- Job: carries two casters, the nose equipment and two corner panels at a robot's front end.
- Datum: floor at the robot's centre; y towards the nose, x to the right as one looks along y.
- Casters bolt up against z 100 at (±195, 322), four M8 each on 64 x 44 mm. Design for 1 kN each.
- Behind: cross wall, face at y 219. Below: floor plate, top at z 35. A rib supports each side from (±161, 401) to (±76, 289).
- Corner panels: backs centred on (±228, 367), facing 37° off the nose; M4 screws 58 mm each side of centre at z 118.
- Nose bracket on top: M5 at (±125, 372).
- Electrical units on top, M4: (33, 270), (91, 270), (14, 265), (-94, 265), (-139, 268), (-197, 268).
- Cable saddles on top, each in a 6.3 mm hole: (±250, 275), (±128, 312).
- A driver passes upward at (±115, 240).
- Nothing beyond y 430. Indoors; 200 a year.

One bent sheet can hold the casters, close the nose and present the angled faces for the corner panels. I use 4 mm S235, laser cut and bent to 4 mm inside radii, which welds to the cross wall and floor plate.

The flat lies at z = 100 to 104, so the caster plates bolt directly under it through 9 mm holes. At the nose a 180 mm wide leg turns down to the floor plate. It supports the front edge, which would otherwise hang free beyond the ribs.

Two lips, 142 mm wide, turn up to z = 127 at the 37° corners. They take the panels' M4 screws and stiffen the free edges outside the casters. Two 22 mm holes let the driver through. Equipment threads and caster holes are made after welding, because the heat would move them. Small 6.3 mm holes take cable saddles.

The part in CadQuery (millimetres):

```python
"""Front shelf."""

import math
import cadquery as cq

CORNER_ANGLE, CORNER_OUT, CORNER_SHIFT, CORNER_Z = 37, 430, 39, 140  # corner panel: its normal, and its back on that normal
FLOOR = 35
FRAME_T = 4
BAY_Y = 215
SHELF_Z, SHELF_NOSE, SHELF_LIP = 100, 425, 127
CASTER_X = 195
CASTER_Y = 322
NOSE_Y = 340
ACCESS_HOLE = 22
RISER_X = 115
PUSH_HOLE = 6.3
CLEAR = {3: 3.4, 4: 4.5, 5: 5.5, 6: 6.6, 8: 9}
SIDES = (-1, 1)  # left, right; rear, front
UP = cq.Vector(0, 0, 1)


def sin(degrees):
    return math.sin(math.radians(degrees))


def cos(degrees):
    return math.cos(math.radians(degrees))


def two(a, b=0):
    return [(-a, b), (a, b)]


MOUNT_Y = 240
RISER_HOLES = two(RISER_X, MOUNT_Y)
CASTER_HOLES = two(32, -22) + two(32, 22)
NOSE_HOLES = two(125, 372)
PANEL_HOLES = two(58, -22)
CONTACTOR_AT, PRECHARGE_AT, CONTACTOR_HOLES = (-62, -270), (168, -268), two(29)  # units and saddles are given with the nose at -y, and turned half round below
RELAY_AT, RELAY_HOLES = (40, -265), two(54)
FRONT_SADDLES = two(250, -275) + two(128, -312)


def fold(plane, start, face, base, end, t, width):
    """Bent sheet t thick, width wide about plane: from start along base to the outer face, then up or down to end.

    base is the sheet's surface on the outside of the bend; the inside radius is t.
    """
    way = 1 if end > base else -1
    x, y = face - 2 * t, base + way * 2 * t  # centre of the bend
    d = t * cos(45)
    return (
        cq.Workplane(plane)
        .moveTo(start, base)
        .lineTo(x, base)
        .threePointArc((x + 2 * d, y - way * 2 * d), (face, y))
        .lineTo(face, end)
        .lineTo(face - t, end)
        .lineTo(face - t, y)
        .threePointArc((x + d, y - way * d), (x, base + way * t))
        .lineTo(start, base + way * t)
        .close()
        .extrude(width / 2, both=True)
    )


def corner(side):
    """The back of a corner panel: z outward, y up."""
    out = cq.Vector(side * sin(CORNER_ANGLE), cos(CORNER_ANGLE), 0)
    inboard = cq.Vector(-side * cos(CORNER_ANGLE), sin(CORNER_ANGLE), 0)
    origin = out * CORNER_OUT + inboard * CORNER_SHIFT + UP * CORNER_Z
    return cq.Plane(origin, UP.cross(out), out)


def moved(spots, by):
    return [(a + by[0], b + by[1]) for a, b in spots]


# the shelf carries two casters, two corner panels and what sits in the nose
lip_w, leg_w, bend = 142, 180, 2 * FRAME_T
outer, inner = [corner(1).toWorldCoords((s * lip_w / 2, 0, -bend)) for s in SIDES]
half = [(outer.x, BAY_Y + FRAME_T), (outer.x, outer.y), (inner.x, inner.y), (leg_w / 2, SHELF_NOSE - bend)]
sheet = (
    cq.Workplane("XY", origin=(0, 0, SHELF_Z))
    .polyline(half + [(-x, y) for x, y in half[::-1]])
    .close()
    .extrude(FRAME_T)
)
sheet = sheet.union(fold(cq.Plane.named("YZ"), NOSE_Y, SHELF_NOSE, SHELF_Z + FRAME_T, FLOOR, FRAME_T, leg_w))

for seat in map(corner, SIDES):
    upright = cq.Plane(seat.origin, seat.zDir, seat.xDir * -1)
    sheet = sheet.union(fold(upright, -30, 0, SHELF_Z - CORNER_Z, SHELF_LIP - CORNER_Z, FRAME_T, lip_w))
    sheet = sheet.copyWorkplane(cq.Workplane(seat)).pushPoints(PANEL_HOLES).hole(4, 5)

casters = [spot for caster in two(CASTER_X, CASTER_Y) for spot in moved(CASTER_HOLES, caster)]
units = moved(CONTACTOR_HOLES, CONTACTOR_AT) + moved(RELAY_HOLES, RELAY_AT) + moved(CONTACTOR_HOLES, PRECHARGE_AT)
top = cq.Workplane("XY", origin=(0, 0, SHELF_Z + FRAME_T))
for spots, d in (
    (casters, CLEAR[8]),
    (NOSE_HOLES, 5),
    (RISER_HOLES, ACCESS_HOLE),
    ([(-x, -y) for x, y in units], 4),
    ([(-x, -y) for x, y in FRONT_SADDLES], PUSH_HOLE),
):
    sheet = sheet.copyWorkplane(top).pushPoints(spots).hole(d, 13)

result = sheet
```
